A vacuum lifter's housing picks up its suction plate by a removable bar, and this part, under the floor, carries that bar. The bar is a 40 x 20 tube with 6 mm outside corners; its axis lies 22.5 mm below the floor's underside, which is the datum, and it must slide in lengthwise by hand. Brackets on the suction plate stand with their inner faces at 211 mm either side of mid-length, and each pulls the bar down with 3.0 kN. The room below the floor is 52 mm wide and 38 mm deep. The housing's end faces, of 3 mm steel with their outsides 210 mm from mid-length, take the load: each has a tab 41 wide that reaches 11 mm below the datum and is welded between this part's sides. It works in rain and grit, and 400 are made a year.

The bar has to slide freely yet pass 3 kN at each end into thin steel. I fold a strip of 4 mm S355 into a channel 50 wide, 36.8 deep and 420 long, which ends 1 mm short of each bracket. The short gap keeps the bar in shear, with hardly any bending.

The folds do the carrying. Their inside radius is 8 against the bar's 6 mm corners, and the inside width of 42 leaves 1 mm on each side. The bar therefore settles on the two folds and stays about 0.3 mm clear of the channel's floor. Contact there points 30° off vertical, so the load runs into the upright sides instead of bending the flat floor between them.

A folded strip needs no machining, and its open ends let water and grit out.

CAD program (FreeCAD, mm):

```python
"""Keel. The bar's corners lie in its two folds, clear of the floor between them.

Z = 0 is the keel's underside, 36.8 below the datum, and the open side is up. BOTTOM, which is the datum,
and BAR_Z are heights above the face of the load that the suction plate holds.
"""

import math
import FreeCAD as App
import Part
from FreeCAD import Vector

HALF_LENGTH = 210
BOTTOM = 69
BAR_SECTION = (40, 20)
BAR_CORNER = 6
BAR_Z = 46.5
BAR_PLAY = 1
KEEL_T, KEEL_BEND_R = 4, 8
KEEL_HALF = BAR_SECTION[0] / 2 + BAR_PLAY + KEEL_T
FOLD_RISE = math.sqrt((KEEL_BEND_R - BAR_CORNER) ** 2 - (KEEL_BEND_R - BAR_CORNER - BAR_PLAY) ** 2)  # the bar's corners lie in the keel's folds
KEEL_BOTTOM = BAR_Z - BAR_SECTION[1] / 2 + BAR_CORNER + FOLD_RISE - KEEL_BEND_R - KEEL_T


def outline(half, bottom, top, r):
    """One side of the sheet, from edge to edge, in the YZ plane."""
    m = r * (1 - math.sqrt(0.5))
    a = Vector(0, -half, top)
    b = Vector(0, -half, bottom + r)
    c = Vector(0, -half + r, bottom)
    d = Vector(0, half - r, bottom)
    e = Vector(0, half, bottom + r)
    f = Vector(0, half, top)
    return [
        Part.LineSegment(a, b).toShape(),
        Part.Arc(b, Vector(0, -half + m, bottom + m), c).toShape(),
        Part.LineSegment(c, d).toShape(),
        Part.Arc(d, Vector(0, half - m, bottom + m), e).toShape(),
        Part.LineSegment(e, f).toShape(),
    ]


def channel(width, height, t, inside_r):
    """The section of a channel that stands on its back."""
    half = width / 2
    outside = outline(half, 0, height, inside_r + t)
    inside = outline(half - t, t, height, inside_r)
    right = Part.LineSegment(Vector(0, half, height), Vector(0, half - t, height)).toShape()
    left = Part.LineSegment(Vector(0, -half + t, height), Vector(0, -half, height)).toShape()
    return Part.Face(Part.Wire(outside + [right] + inside[::-1] + [left]))


section = channel(2 * KEEL_HALF, BOTTOM - KEEL_BOTTOM, KEEL_T, KEEL_BEND_R)
section.translate(Vector(-HALF_LENGTH, 0, 0))

result = section.extrude(Vector(2 * HALF_LENGTH, 0, 0))
Part.show(result)
```
